In the lift of a rotary evaporator, a 90 N gas spring stands behind the moving carriage and has to push it up; design the piece that joins them, 3,000 a year, for a dry place inside the column. Positions are sideways from the middle and back from the column's front: the carriage's flat top spans ±42 and 8 to 50 mm, with M5 threads at ±12, 41 and a pressed-in 6 mm upright pin ending flush at 0, 24; the spring's M6 stud rises at 23, 61 from a shoulder level with that top. Two 16 mm rods pass at ±27, 24, a 3 mm thick rack stands on the centreline from 53 mm back, the column's inner wall is at 72, and at the top of the lift a nose of the rack, reaching forward to 41 mm, must meet this piece from above.

The spring's shoulder is level with the carriage's top, so a flat plate joins them without a bend: 3 mm DC01, laser-cut and zinc-plated.

The plate lies on the carriage under two M5 screws and sends one arm back to the spring's stud. The arm runs to one side, because the rack stands in the middle. Beside the rods the plate is 35 mm wide, which leaves 1.5 mm to each.

The spring lifts the arm's end, with about 100 N when compressed. If the nearer screw took it all, 22.8 mm away, the 21 mm of plate left beside its hole would see 100 x 22.8 / (21 x 3² / 6) = 72 MPa, which DC01 bears.

The front part does two more jobs. It covers the upright pin, so the pin cannot work its way up. It also takes the rack's nose at the top of the lift, directly above the carriage, so that the stop does not bend it.

Holes of 5.5 and 6.6 mm give the screws and stud some play.

The model, in FreeCAD:

```python
"""Strut lug."""

import FreeCAD as App
import Part
from FreeCAD import Vector

PLATE = 3
STRUT, LUG_SCREWS = (23, 61), [(-12, 41), (12, 41)]


def lug_blank():
    points = [(-17.5, 20), (17.5, 20), (17.5, 36), (32, 50), (32, 70), (14, 70), (14, 56), (8, 50), (-17.5, 50)]
    outline = Part.makePolygon([Vector(x, y, 0) for x, y in points + points[:1]])
    blank = Part.Face(outline).extrude(Vector(0, 0, PLATE))
    corners = [e for e in blank.Edges if e.BoundBox.ZLength > PLATE / 2]
    return blank.makeFillet(2.5, corners)


holes = [Part.makeCylinder(2.75, PLATE + 2, Vector(x, y, -1)) for x, y in LUG_SCREWS]
holes.append(Part.makeCylinder(3.3, PLATE + 2, Vector(*STRUT, -1)))

lug = lug_blank().cut(holes)

result = lug
Part.show(result)
```
